On a swinging take-out arm, the drive cylinder's anchor pin is clamped in a curved 11 mm slot in a steel shelf, and its place sets the swing angle. Design the part under the shelf that keeps the pin out of the slot's middle, where the swing would pass 90 degrees.

Take the slot's middle on the shelf's underside as datum, with x across the slot and y along it. At 90 degrees the pin stands at x = -2 mm and y = 33.5 mm to either side, and carries a washer 20 mm across and 2 mm thick against the underside. The shelf has two M4 threads at x = ±13 mm, y = 0. If the clamp slips, the cylinder can push with up to 640 N. We need 300 a year.

The washer is the easiest thing to catch, because it already lies flat on the shelf's underside. Its edge is 33.5 - 10 = 23.5 mm from the middle at 90 degrees, so a plate 47 mm long along the slot stops it at the right place on both sides, as long as the nut holds the washer up.

The plate alone fails once the setter slackens the M10 nut by more than 1.9 / 1.5 = 1.3 turns: the washer drops under it, and the pin goes on until its own shank meets the plate, 5 mm too far, where the arm swings about 95 degrees. So a 6 mm square steel bar, 57 mm long, is plug-welded along the middle of its upper face. The bar stands in the slot and stops the 10 mm shank itself, at 33.5 - 5 = 28.5 mm from the middle. It keeps at least 1.1 mm from the curved slot's sides. Its ends reach 5 mm out over the washer, so they are cut back 0.5 mm underneath, and the nut clamps the washer to the shelf alone.

I laser-cut the plate from 1.9 mm DC01 and the bar from 6 mm S235, weld them from below through two 5 mm holes in the plate, 12 mm to either side of the middle, and then zinc them together. At that thickness its edge meets nearly the whole 2 mm rim of the washer. Across the slot it is 38 mm wide, which leaves 3.75 mm of metal outside each screw hole. The two 4.5 mm holes lie on the centre line, so the plate works either way round. Even with all 640 N on the screws, two M4 see 640 / (2 x 8.8 mm²) = 36 MPa in shear, and the two plug welds 640 / (2 x 19.6 mm²) = 16 MPa. The corners have a 3 mm radius for the setter's fingers.

The part in build123d (millimetres):

```python
"""Slot stop."""

import functools
from math import hypot
from build123d import *

BOTH = (1, -1)
CUT = Mode.SUBTRACT
CLEAR = {3: 3.4, 4: 4.5, 5: 5.5, 6: 6.6, 8: 9, 10: 11}
CHASSIS = 1.9
TAIL_X = -312
ANCHOR = (-63, -33.5)
SWING_CLOSED = hypot(ANCHOR[0] - TAIL_X, ANCHOR[1])
SLOT_X, ANCHOR_WASHER_D = round(TAIL_X + SWING_CLOSED), 20
SLOT_STOP_SCREWS = [(SLOT_X + s * 13, 0) for s in BOTH]
ANCHOR_PIN_D = 10
BAR_W, BAR_LIFT = 6, 0.5  # the bar's ends are lifted clear of the washer


def piece(make):
    """Builds a piece once, and keeps its blank before drilling and its hole table."""

    @functools.cache
    @functools.wraps(make)
    def built(*args):
        p = make(*args)
        part = p.part
        HOLE_TABLES[make.__name__, args] = part, []  # nothing is drilled here, so the blank is the part itself
        return part

    return built


HOLE_TABLES = {}


@piece
def make_slot_stop():
    """Bars the middle of the slot: the anchor pin's washer meets the plate, and its shank the bar, where the swing is 90 degrees.

    x = 0 is the arm's pivot axis, so the slot's middle lies at x = SLOT_X; the face at z = CHASSIS lies against the shelf.
    """
    half, bar_half = -ANCHOR[1] - ANCHOR_WASHER_D / 2, -ANCHOR[1] - ANCHOR_PIN_D / 2
    with BuildPart() as p:
        with BuildSketch():
            with Locations((SLOT_X, 0)):
                RectangleRounded(38, 2 * half, 3)
            with Locations(*SLOT_STOP_SCREWS):
                Circle(CLEAR[4] / 2, mode=CUT)
        extrude(amount=CHASSIS)
        # The bar in the slot; its two plug welds fill their 5 mm holes in the plate, at y = 12 and -12
        for length, low in ((2 * half, 0), (2 * bar_half, BAR_LIFT)):
            with Locations((SLOT_X, 0, CHASSIS + (low + BAR_W) / 2)):
                Box(BAR_W, length, BAR_W - low)
    return p


result = make_slot_stop()
```
